Inside a dial gauge, one gear shaft needs a bearing for its rear end. Positions are in mm from the dial's axis, seen from the front. Two posts, 3.5 mm across, stand at (-11, -0.8) and (-15.4, -9.5); each ends in a shoulder with a 2.485 mm spigot, 0.8 mm long, tapped M1.6 for a screw with a 3.2 mm head. The shaft's pivot, 0.985 mm across and 1.1 mm long, is at (-3.5, -9.95). A 4.5 mm plunger slides along x = 0, its axis 2.6 mm in front of the shoulders. The case's bore has a radius of 21 mm, and its cover lies 3.4 mm behind the shoulders. The gears load the pivot with less than 1 N. Yearly need: 20,000.

Three points have to be joined, so the outline is simply a band stretched round three circles: radius 2.4 mm at the posts, which carries the screw heads, and 1.7 mm at the pivot. The narrow end passes the plunger with 0.9 mm to spare, and the outer post's eye clears the case by 0.5 mm.

I stamp it from 1 mm brass C260. That is thicker than the 0.8 mm spigots are long, so the screws clamp the bridge and not the spigots' ends. With 1 mm heads behind it, 1.4 mm remains to the cover.

The spigots locate it in reamed 2.5 mm holes, with 0.015 mm of play. These and the 1 mm pivot hole are reamed in a jig matched to the plate that carries the shaft's other end, so the shaft stands square.

The model, in CadQuery:

```python
"""High bridge."""

from math import acos, atan2, cos, hypot, pi, sin, sqrt
import cadquery as cq

BRIDGE_T = 1
BRIDGE_EYE, PIVOT_EYE = 2.4, 1.7
HIGH_PILLARS = [(-11, -0.8), (-15.4, -9.5)]
PEG_D = 2.5
MODULE, WHEEL_TEETH, CENTRE_TEETH, CENTRE_SHIFT = 0.19, 100, 10, 0.5
MESH = MODULE * ((WHEEL_TEETH + CENTRE_TEETH) / 2 + CENTRE_SHIFT)
COUNTER_X = -3.5
COUNTER = (COUNTER_X, -sqrt(MESH**2 - COUNTER_X**2))  # rack pinion and small hand
PIVOT_HOLE = 1
pillars = HIGH_PILLARS
pivots = [COUNTER]


def rim(eye, angle):
    """Point on the rim of an eye."""
    x, y, r = eye
    return (x + r * cos(angle), y + r * sin(angle))


# eyes counterclockwise, and the outward direction of the straight side after each
eyes = [(x, y, BRIDGE_EYE) for x, y in pillars] + [(x, y, PIVOT_EYE) for x, y in pivots]
following = eyes[1:] + eyes[:1]
sides = [
    atan2(y2 - y1, x2 - x1) - acos((r1 - r2) / hypot(x2 - x1, y2 - y1))
    for (x1, y1, r1), (x2, y2, r2) in zip(eyes, following)
]

outline = cq.Workplane("XY").moveTo(*rim(eyes[0], sides[0]))
for eye, start, end in zip(following, sides, sides[1:] + sides[:1]):
    middle = start + ((end - start) % (2 * pi)) / 2
    outline = outline.lineTo(*rim(eye, start)).threePointArc(rim(eye, middle), rim(eye, end))

plate = (
    outline.close()
    .extrude(BRIDGE_T)
    .faces(">Z")
    .workplane(origin=(0, 0, 0))
    .pushPoints(pillars)
    .hole(PEG_D)
    .faces(">Z")
    .workplane(origin=(0, 0, 0))
    .pushPoints(pivots)
    .hole(PIVOT_HOLE)
)

result = plate
```
